Floor for the flight battery in the nose of a foam drone. The pack is changed after every flight.

Datum: x forward from the rear support, y 0 on the centre line.
- Foam supports run across at x 0, 67.5 and 160.5, all with level tops. From the rear one a key 5 x 50 mm rises to locate the tray.
- Room: 129 mm wide up to x 142, narrowing to 69 mm at x 187.
- Pack: 160 x 65 x 36 mm, 0.8 kg, centred at x 98.5. It slides 8 mm forward and 15 mm aft to set the balance.
- Two 20 mm straps pass under the tray at x 42.5 and 92.5.
- Trim weights are stuck on a ledge below, 30 mm wide, from x 96 to 156, and need access from above.
- Landing shock 10 g. Damp and dust.
- 300 a year.

At 10 g the pack presses with 0.8 × 98 = 78 N, and soft foam supports need that spread. I use 3 mm plywood, laser-cut and varnished except where it is glued.

The longest gap between supports is 93 mm. About 45 N falls on it, which gives roughly 0.5 N m. At the narrowest useful section, 65 mm wide, that is 5 MPa, low for plywood.

- The tray is 112 mm wide and tapers to 65 mm at the front, following the nose.
- The strap slots are notches open to the sides, 24 mm long, that leave exactly the pack's 65 mm width. The straps pull straight down beside the pack and can be replaced.
- A 44 x 36 mm window centred at x 133.5 gives access to the trim weights with the pack out.
- A notch in the rear edge fits the key with 0.4 mm a side at its top.

CAD program (OpenSCAD, mm):

```openscad
// Battery tray. x runs forward as in the brief, but the rear support's middle is at x = 567.5 here; z = 0 is the underside.

$fn = 96;

BAY_NOSE_X = 754;
TRAY_PLY = 3;
FIT_PLAY = 0.4;
FORMER_X = [322, 418, 635, 728];
FORMER_T = 6;
HOOK_AT = [684, 0, -39];
HOOK_L = 38;
TRAY_HALF = 56;
TRAY_KEY_W = 50;
WEIGHT_WINDOW = [44, 36];
BATTERY_SIZE = [160, 65, 36];
STRAP_X = [610, 660];
STRAP_W = 20;
CAMERA_SIZE = [58, 102, 36];
CAMERA_X = 533;
CRADLE_WALL = 1.6;
CRADLE_PLAY = 0.3;
CRADLE_HALF = CAMERA_SIZE[0] / 2 + CRADLE_PLAY + CRADLE_WALL;
CAMERA_FORMER_X = [for (s = [-1, 1]) CAMERA_X + s * (CRADLE_HALF + 0.6 + FORMER_T / 2)];

// Takes the key that stands on the former at x.
module tray_notch(x) {
    translate([x, 0])
        square([FORMER_T - 1 + 2 * FIT_PLAY, TRAY_KEY_W + 2 * FIT_PLAY], center = true);
}

// Rounds outer and inner corners alike.
module round_corners(r) {
    offset(r = r) offset(delta = -r)
        offset(r = -r) offset(delta = r)
            children();
}

back = CAMERA_FORMER_X[1] - 2;
shoulder = FORMER_X[3] - 18;

module outline() {
    half = [[back, TRAY_HALF], [shoulder, TRAY_HALF], [BAY_NOSE_X - 1, BATTERY_SIZE[1] / 2]];
    difference() {
        polygon(concat([for (p = half) [p[0], -p[1]]], [for (i = [2:-1:0]) half[i]]));
        for (x = STRAP_X, s = [-1, 1])
            translate([x, s * (BATTERY_SIZE[1] + 40) / 2])
                square([STRAP_W + 4, 40], center = true);
    }
}

linear_extrude(height = TRAY_PLY)
    difference() {
        round_corners(1.5) outline();
        tray_notch(CAMERA_FORMER_X[1]);
        translate([HOOK_AT[0] + HOOK_L / 2 - 2, 0])  // trim weights go in here
            offset(r = 6)
                square([WEIGHT_WINDOW[0] - 12, WEIGHT_WINDOW[1] - 12], center = true);
    }
```
